Four of these hold the guide bearings of a fork carriage in its mast; 400 a year are needed.

Distances count outward from the side of the fork rib.

- Rib: structural steel, 25 mm thick, with a reamed through hole of 25 mm on the bearing's axis. Its rear edge, on the side away from the forks, runs 34 mm from that axis.
- Bearing: bought with its own weld-on pin, 40 mm in diameter and 11.5 long, below a collar of 54 mm. The collar's face must sit at 29 mm, square to the rib.
- Load: 10 kN across the axis, acting at 52 mm. The mast pushes the upper two away from the forks, and the lower two toward them.
- The bearing is off while its pin is being welded.
- Painted with the carriage afterwards; no cavity may be left that can burst a weld.

The stub sets a bearing 29 mm off the rib and carries 10 kN × 52 mm = 520 N m into it. A boss of 68 mm sees only about 17 MPa at its foot. The diameter follows from the welds: it leaves a flat of 6 mm round the 54 mm collar for a fillet, and gives a long seam on the rib. But the boss, 34 mm in radius, ends flush with the rib's rear edge: a 6 mm fillet lacks room there over some 64° of its round, just where the lower two stubs pull hardest on it. So the foot has a chamfer of 6 mm at 45°, which is welded full and flush all round; that ring, from 56 to 68 mm in diameter, sees about 31 MPa.

Turned from S355 bar, it welds to rib and pin alike. A spigot of 24.95, 12 mm long, centres it in the rib's hole, so no jig has to find the axis. A socket of 40 mm, 12 deep, takes the 11.5 mm pin with 0.5 to spare, and the collar seats on the face. A 14 mm hole runs from the socket through the spigot; it lets air and welding gas out through the rib. The other outer edges are chamfered by 1.

The model, in CadQuery:

```python
"""Carriage stub."""

import cadquery as cq

PLAY = 0.05  # off the shaft, in pilots and running fits
LEG_X = 190
MAST_HALF = 409
WEB_T = 10.8
GUIDE_H = 36.5
GUIDE_PIN_D = 40
THRUST_PLAY = 0.2
GUIDE_SHIM_T = 1
GUIDE_STEP = WEB_T + THRUST_PLAY + GUIDE_H + GUIDE_SHIM_T  # from the back of a channel to the face that carries its bearings
INNER_HALF = MAST_HALF - GUIDE_STEP
STUB_D, STUB_SPIGOT, STUB_SOCKET, STUB_VENT = 68, 25, 12, 14  # the carriage's bosses for the guide bearings' pins
STUB_BEVEL = 6  # at the foot, welded full and flush: a fillet has no room at the rib's rear edge
FORK_W = 190
CLAD_T = 2
RIB_OUT = FORK_W / 2 - CLAD_T
STUB_H = INNER_HALF - GUIDE_STEP - LEG_X - RIB_OUT


def stub_profile():
    """A spigot for the rib, and a vented socket for the pin of a combined bearing."""
    spigot, low, floor = STUB_SPIGOT - PLAY, -STUB_SOCKET, STUB_H - STUB_SOCKET
    return [(STUB_VENT + 1, low), (spigot - 2, low), (spigot, low + 1), (spigot, 0),
            (STUB_D - 2 * STUB_BEVEL, 0), (STUB_D, STUB_BEVEL), (STUB_D, STUB_H - 1), (STUB_D - 2, STUB_H),
            (GUIDE_PIN_D + 2, STUB_H), (GUIDE_PIN_D, STUB_H - 1), (GUIDE_PIN_D, floor), (STUB_VENT, floor), (STUB_VENT, low + 0.5)]


result = (
    cq.Workplane("XZ")
    .polyline([(d / 2, z) for d, z in stub_profile()])  # of the turned pieces, as (diameter, z)
    .close()
    .revolve(360, (0, 0), (0, 1))
)
```
